- Edge piece along the bottom of a cargo case's long side. It joins floor and wall, and takes the knocks when the case is set down.
- Case: 310 mm long outside. Heights count from its underside.
- Upright posts occupy the first 20 mm from each end.
- Floor: a 3 mm panel whose underside is at 1.5 mm and whose edge lies 6.5 mm in from the outer face.
- Wall: a panel whose outer side lies 1.5 mm in from the outer face, and whose lower edge is at 6.5 mm. Round the tails of the corner rivets it is cut away, 7 mm wide and up to height 13.
- Corner pieces overlap the outside for 42 mm from each end. They are riveted at 33 mm, at height 9.5, with 3 mm rivets.
- Load: up to 30 N of the goods' weight, handed from floor to wall.
- 600 a year.

Floor and wall meet at a right angle with a gap between them, so an angle profile bonded to both closes the corner. Its thickness is 1.5 mm, as the panels' places require.

The flange is 18 mm wide, and 11.5 mm of it lies under the floor. The upright leg is 14 mm high and overlaps the wall by 7.5 mm. Over the length that is nearly 2,000 mm² of bond on the wall; 30 N makes 0.015 MPa in shear. The floor may bear as far in as the flange's edge, 16.5 mm from that bond, and 30 × 16.5 = 495 N·mm then pulls at the bond's lower edge with 6 × 495 / (269 × 7.5²), some 0.2 MPa. An elastic adhesive bears 1 MPa or more, so adhesive alone holds. The heel is rounded to 6 mm outside, so that knocks meet no sharp edge.

The section is constant, so it is extruded in aluminium and sawn to 269.2 mm, which leaves 0.4 mm to each post for the saw's tolerance. Two 3.2 mm holes for the corner rivets are drilled in a jig.

CAD program (CadQuery, mm):

```python
"""Long bottom rail. x = 0 is the middle of its length, y = 0 its outer face and z = 0 its underside."""

import cadquery as cq

RIVET_HOLE = 3.2
CASE_W = 310
PROFILE_T = 1.5
PROFILE_R = 6
POST_W = 20
RAIL_H = 14
RAIL_FLANGE = 18
END_GAP = 0.4  # left between a sawn profile and its post
RAIL_RIVET = (33, 9.5)


def angle_section(across, up):
    """An angle with a round heel."""
    t, r = PROFILE_T, PROFILE_R
    return (
        cq.Workplane("YZ")
        .moveTo(across, 0)
        .lineTo(across, t)
        .lineTo(r, t)
        .tangentArcPoint((t, r), relative=False)
        .lineTo(t, up)
        .lineTo(0, up)
        .lineTo(0, r)
        .tangentArcPoint((r, 0), relative=False)
        .close()
    )


def half_length(span):
    return span / 2 - POST_W - END_GAP


def ends_of(span, from_corner):
    return [side * (span / 2 - from_corner) for side in (-1, 1)]


def rail_holes(span):
    """Holes of a profile as (x, z)."""
    return [(x, RAIL_RIVET[1]) for x in ends_of(span, RAIL_RIVET[0])]


span = CASE_W

result = (
    angle_section(RAIL_FLANGE, RAIL_H)
    .extrude(half_length(span), both=True)
    .copyWorkplane(cq.Workplane("XZ"))
    .pushPoints(rail_holes(span))
    .hole(RIVET_HOLE)
)
```
